Two battery cells lie side by side, facing opposite ways, and must be joined into a pair before strips are welded to their ends. Please design what goes between them.

The cans are 18.4 mm across and 65 mm long. Slots in the circuit board below fix their axes at 18.6 mm apart. The cans differ by 3.2 V and must never touch. Take the plane through both axes as the datum: a temperature sensor sits in the groove below it at mid-length, and its top is 3.5 mm under that plane. The pair is handled during welding and later held by a shrunk film. The cells may reach 60 °C. We build 50,000 packs a year, with one of these in each.

Cans of 18.4 mm on axes 18.6 mm apart leave a gap of 0.2 mm, so the piece has to be a thin film. Polyester tape of that thickness, with adhesive on both sides, joins the cells and insulates them in one step.

Round cans come close only along a line, so a wide tape would hang in the groove without sticking. I make it 5 mm wide, centred on the plane of the axes. Its lower edge is then 2.5 mm below the plane and stays about 1 mm clear of the sensor.

The length is 58 mm, which stops about 3 mm short of the cans' ends, away from the welds. A steel-rule die cuts the outline, with 0.5 mm corner radii.

The model, in FreeCAD:

```python
"""Separator, drawn lying flat: x = 0 is the plane through both cells' axes, and y runs along the cells."""

import FreeCAD as App
import Part
from FreeCAD import Vector

PAD_W = 5
PAD_L = 58
PAD_R = 0.5
SEPARATOR_T = 0.2  # tape that joins and insulates the two cans
thickness = SEPARATOR_T

pad = Part.makeBox(PAD_W, PAD_L, thickness, Vector(-PAD_W / 2, -PAD_L / 2, 0))
upright = [e for e in pad.Edges if abs(e.tangentAt(e.FirstParameter).z) > 0.99]
result = pad.makeFillet(PAD_R, upright)

Part.show(result)
```
